- Spreads the light of an LED board, so that a camera sees parts as dark shapes on a bright tray.
- Datum: the centre of the board.
- It rests on four spacers with M3 threads, at x ±84 and y ±112, 16 mm above the board.
- The tray floor above is 184 mm wide and must be lit to within 3 mm of its side edges.
- Springs stand at x ±99 and beyond.
- A shaking frame comes down to 9.4 mm above the spacers' tops.
- Slight 50 Hz vibration, 5 to 40 °C; the LEDs add some heat.
- 120 a year.

Opal acrylic scatters light through its whole thickness, and a laser cuts it with a smooth edge. No other step is needed.

The sheet is 180 × 236 mm. It ends 2 mm short of the tray floor's edge on each side, and stays 9 mm away from the springs.

It is 6 mm thick. Over the 224 mm between spacers it sags by about 0.04 mm under its own weight, which the camera can't notice. With an M3 button head on top, about 1.7 mm still remains below the shaking frame.

A 3 mm sheet would be too limp for the 50 Hz vibration. As a strip resting on its ends, with E = 3 GPa and 1190 kg/m³, it would have a natural frequency of π/2 × 0.003 / 0.224² × √(3e9 / (12 × 1190)) = 43 Hz. But the sheet rests on its corners alone, and so bends across the 168 mm too, for which the same sum gives 76 Hz. Together they would bring its lowest natural frequency down to about 1 / √(1/43² + 1/76²) = 37 Hz, and the screws' grip would lift it nearer to 50 Hz. It would flutter, work its screws loose and tire at the holes. At 6 mm it has 37 × 6 / 3 = 74 Hz, and the screws' grip lifts it further away from 50 Hz.

The thicker sheet needs M3 × 12 screws, which reach 6 mm into the spacers; M3 × 8 would reach only 2 mm. They are asked of the shaker's designer. It also takes more of the light, so a more translucent grade of opal is chosen than for 3 mm.

Acrylic grows more than the metal and board below. Over 20 K, 224 mm grows by 224 × 70e-6 × 20 = 0.31 mm, or 0.16 mm at each end. The holes are therefore 4 mm for M3 screws, which leaves 0.5 mm all round, so the sheet isn't strained at its corners.

CAD program (CadQuery, mm):

```python
"""Diffuser. The origin is the middle of its underside, 16 above the board."""

import cadquery as cq

BACKLIGHT = (180, 236)
BACKLIGHT_PITCH = (168, 224)

result = (
    cq.Workplane("XY")
    .rect(*BACKLIGHT)
    .extrude(6)  # thick enough to keep its natural frequency well above 50 Hz
    .edges("|Z")
    .fillet(3)
    .faces(">Z")
    .workplane(origin=(0, 0, 6))
    .rarray(*BACKLIGHT_PITCH, 2, 2)
    .hole(4)
)
```
